Background: an enclosure on a hoisted machine holds the power supply, five motor drives and the controller for its winches. They need one common mounting, which must be earthed.

Datum: the enclosure's middle, x across and y along, in mm.

- Four bosses with M5 threads at (±120, ±168), 8 high above the floor.
- Corner posts come in to x = ±131 and y = ±181.
- Supply, 127 x 278 and 2.6 kg, centred at (-40, 0): M4 screws at (-40, ±144).
- Five drives and the controller, 0.7 kg together: M4 screws at x = 31.5 and 96.5, y = -145 to 145 in steps of 58.
- Device ears are 2 thick; their screws are 6 long.
- One M5 earth screw at (-18, -162).
- Every gram is lifted by ropes.
- Ten a year.

A flat sheet carries all the devices, and a laser cuts it at ten a year without tooling. Aluminium 5052 is light and conducts, so one M5 thread earths the whole panel.

It is 4 mm thick. The 6 mm screws pass the 2 mm ears and fill the thread exactly, so fourteen M4 threads replace loose nuts that nobody could reach under the panel.

At 260 x 356 mm it stays 1 mm inside the corner posts across and 3 mm along. Four 5.5 mm holes meet the bosses.

The supply rests on its edges and its two ears. Under it a window of 97 x 248 mm is cut out, leaving a 15 mm rim under the supply all round. That saves 97 x 248 x 4 mm³ of aluminium, about 0.26 kg, on a machine that hangs on ropes.

CAD program (CadQuery, mm):

```python
"""Winch panel."""

import math
import cadquery as cq

SIDES = (-1, 1)
CLEARANCE = {5: 5.5}
PANEL_T = 4
PANEL_RIM = 15  # of the window under each of the larger devices
DEVICE_EAR = (10, 2)

PANEL = (260, 356)
WINCH_DEVICES = [("Winch supply", -40, 0, -90), *[("Winch drive", 64, y, 0) for y in range(-145, 88, 58)], ("Winch controller", 64, 145, 0)]  # (piece, x, y, turn)
EARTH = (-18, -162)  # the panel's earth screw
DEVICES = {"Winch supply": (278, 127, 84), "Winch drive": (55, 50, 45), "Winch controller": (55, 50, 30)}


def device_points(piece, x, y, turn):
    reach = DEVICES[piece][0] / 2 + DEVICE_EAR[0] / 2
    return [(x + s * reach * math.cos(math.radians(turn)), y + s * reach * math.sin(math.radians(turn))) for s in SIDES]


def plate(width, height, radius):
    return cq.Workplane("XY").rect(width, height).extrude(PANEL_T).edges("|Z").fillet(radius)


panel = plate(*PANEL, 5)
for device, x, y, angle in WINCH_DEVICES:
    length, width = [size - 2 * PANEL_RIM for size in DEVICES[device][:2]]
    if width > 2 * PANEL_RIM:
        window = plate(length, width, 8).rotate((0, 0, 0), (0, 0, 1), angle).translate((x, y, 0))
        panel = panel.cut(window)

result = (
    panel.faces(">Z").workplane(origin=(0, 0, PANEL_T))
    .rarray(PANEL[0] - 20, PANEL[1] - 20, 2, 2).hole(CLEARANCE[5])
    .pushPoints([p for device in WINCH_DEVICES for p in device_points(*device)]).hole(4)
    .pushPoints([EARTH]).hole(5)
)
```
